- Closes the underside of a 40 × 20 mm servo used outdoors, and takes heat from its power transistors.
- Datum: case centre; Z = 0 is the servo's underside; mm.
- The section above ends at Z 11. Its spigot, an oval of R9.37 about X ±10, reaches down to Z 10 and presses a gasket 0.9 thick and 0.7 wide (inner R8.65) to 0.7.
- Four M2 × 12 screws at (±18, ±8), heads Ø3.3 × 2, which may not stand out. They need 3.5 mm of thread above Z 11.
- Motor Ø17 at X −10, down to Z 1.2.
- Circuit board from X −2.9 to 18.3, R8.3 at its end, underside Z 2.8. Screw heads hang to Z 1.5 at (−0.6, ±6).
- Transistors at X 3.9, down to Z 2.0, on a soft pad 4.5 × 15 × 1.5 to be squeezed to 1.2.
- It must not close the wrong way round.
- 3,000 a year.

Heat has to leave through the floor, so the cover is aluminium, 6061-T6. At this volume it is milled from bar in two set-ups and anodised.

It is a deep tub with 1.35 mm side walls and a 1 mm floor, thinned to 0.8 mm under the motor. A rebate of R9.4 takes the spigot with 0.03 mm a side. Its ledge at Z 9.3 squeezes the gasket to 0.7 mm.

Under the transistors a pocket 0.2 mm deep keeps the pad in place. Its floor at Z 0.8 gives the pad its 1.2 mm.

A ledge at Z 2.5 runs round the tub and is cut away only where the motor's end comes down. Turned round, the cover meets the motor 1.3 mm too early and can't be closed, so the pad always lies under the transistors.

Corner notches 2.8 mm deep sink the screw heads by 0.8 mm and leave 3.8 mm of screw above the joint.

The part in CadQuery (millimetres):

```python
"""Bottom cover."""

import cadquery as cq

LENGTH = 40
WIDTH = 20
CORNER_R = 1.5
LOWER_SEAM = 11  # the joint with the section above
SCREW_X, SCREW_Y = 36, 16
NOTCH_R, NOTCH_DEPTH = 1.8, 2.8
BOTTOM_CHAMFER = 0.2
OUTPUT_X = 10
LAST_CENTRES = 11.4
FIRST_CENTRES = 8.6
MIDDLE_X = OUTPUT_X - LAST_CENTRES  # a gear axis between the servo's output and its motor
MOTOR_X = MIDDLE_X - FIRST_CENTRES
M2_CLEAR = 2.2
OVAL_CENTRES = 20
REBATE_R, REBATE_Z = 9.4, 9.3
TUB_R, LEDGE_R, LEDGE_Z, FLOOR, POCKET_FLOOR = 8.65, 7.8, 2.5, 1, 0.8
FET_X = 3.9
PAD_W = 4.5
PAD_L = 15
PAD_R = 1.6
PAD_PLAY = 0.1
CASE_SCREWS = [(i * SCREW_X / 2, j * SCREW_Y / 2) for i in (-1, 1) for j in (-1, 1)]


def level(z):
    """A workplane at that height."""
    return cq.Workplane("XY", origin=(0, 0, z))


# The case's outline with a notch for a screw head at each corner
notches = (
    level(0)
    .rarray(LENGTH, WIDTH, 2, 2)
    .rect(LENGTH - SCREW_X + 2 * NOTCH_R, WIDTH - SCREW_Y + 2 * NOTCH_R)
    .extrude(NOTCH_DEPTH)
    .edges("|Z")
    .fillet(NOTCH_R)
)
cover = (
    level(0)
    .rect(LENGTH, WIDTH)
    .extrude(NOTCH_DEPTH)
    .cut(notches)
    .faces("<Z")
    .edges()
    .chamfer(BOTTOM_CHAMFER)
)
upper = (
    level(NOTCH_DEPTH)
    .rect(LENGTH, WIDTH)
    .extrude(LOWER_SEAM - NOTCH_DEPTH)
    .edges("|Z")
    .fillet(CORNER_R)
)
cover = cover.union(upper)

# Rebate for gasket and spigot, room for the motor, ledge behind the board
for radius, floor in ((REBATE_R, REBATE_Z), (TUB_R, LEDGE_Z), (LEDGE_R, FLOOR)):
    cover = cover.cut(
        level(floor).slot2D(OVAL_CENTRES + 2 * radius, 2 * radius).extrude(LOWER_SEAM - floor)
    )

# The motor's end passes the ledge on one side only, so the cover fits one way; a pocket keeps the thermal pad
motor_end = level(POCKET_FLOOR).center(MOTOR_X, 0).circle(TUB_R).extrude(LEDGE_Z - POCKET_FLOOR)
pad = (
    level(POCKET_FLOOR)
    .center(FET_X, 0)
    .rect(PAD_W + 2 * PAD_PLAY, PAD_L + 2 * PAD_PLAY)
    .extrude(LEDGE_Z - POCKET_FLOOR)
    .edges("|Z")
    .fillet(PAD_R + PAD_PLAY)
)
cover = cover.cut(motor_end).cut(pad)

result = (
    cover.faces("<Z")
    .workplane(origin=(0, 0, 0))
    .pushPoints(CASE_SCREWS)
    .hole(M2_CLEAR)
)
```
